- Two of these share the blow when a loaded carriage coasts into the end of a linear axis at 833 mm/s. Each must take about 15 J. If the motor still pushes, its peak thrust adds 1220 N on each.
- Datum: the flat steel end plate on which it stands, with an M4 thread at its centre.
- The carriage's face first touches 15 above the plate.
- An M4 button head, 7.6 across and 2.2 high, holds it through a washer 9 × 0.8 and a steel sleeve, 6 outside and 2 long. The carriage must never reach that head.
- The plate's upper edge is 12 from the centre.
- Indoor use, with some grease about; renewed after a hard crash.
- 1200 a year.

Sleeve, washer and head stack up to 5, so a height of 15 leaves 10 of squeeze before metal meets metal. Polyurethane of 95 Shore A should reach about 4350 N at 7.1 of squeeze: ½ × 4350 N × 7.1 mm = 15 J. That stiffness is an estimate to be tested. With the motor still pushing, the squeeze reaches 9.4: ½ × 5760 N × 9.4 mm = 27 J, against 15.4 J from the blow and 1220 N × 9.4 mm = 11.5 J from the motor. Only 0.6 then remains above the screw's head, and a bumper a tenth softer would let the carriage reach it, so the test must cover this case too.

The body tapers from 23 at its seat to 18 at its tip. It therefore leaves a two-part mould easily, with the parting line at the seat, and stands broad on the plate. A 10 mm bore from the tip swallows the screw's head and washer.

The floor under the washer is 2.4 thick. Tightening squeezes it to the sleeve's 2, so the rubber is gripped while the steel takes the screw's pull. Radii of 1 at the tip and 0.5 in the bore's corner keep tears from starting there.

The part in build123d (millimetres):

```python
"""Bumper."""

from build123d import *

BUMPER_D, BUMPER_TIP_D, BUMPER_L = 23, 18, 15
BUMPER_BORE, BUMPER_R = 10, 1
BUMPER_FLOOR, BUMPER_FLOOR_R = 2.4, 0.5  # the screw's washer squeezes it to the sleeve's length
SLEEVE = (4.2, 6, 2)  # takes the screw's pull: bore, outside, length
LOW = (Align.CENTER, Align.CENTER, Align.MIN)


def rim(builder, radius, z):
    """The round edges of that radius at that height."""
    return builder.edges().filter_by(GeomType.CIRCLE).filter_by(lambda edge: abs(edge.radius - radius) + abs(edge.arc_center.Z - z) < 1e-3)


with BuildPart() as bumper:
    Cone(BUMPER_D / 2, BUMPER_TIP_D / 2, BUMPER_L, align=LOW)
    fillet(bumper.edges().group_by(Axis.Z)[-1], BUMPER_R)
    with Locations((0, 0, BUMPER_L)):
        CounterBoreHole(SLEEVE[1] / 2, BUMPER_BORE / 2, BUMPER_L - BUMPER_FLOOR)
    fillet(rim(bumper, BUMPER_BORE / 2, BUMPER_FLOOR), BUMPER_FLOOR_R)

result = bumper.part
```
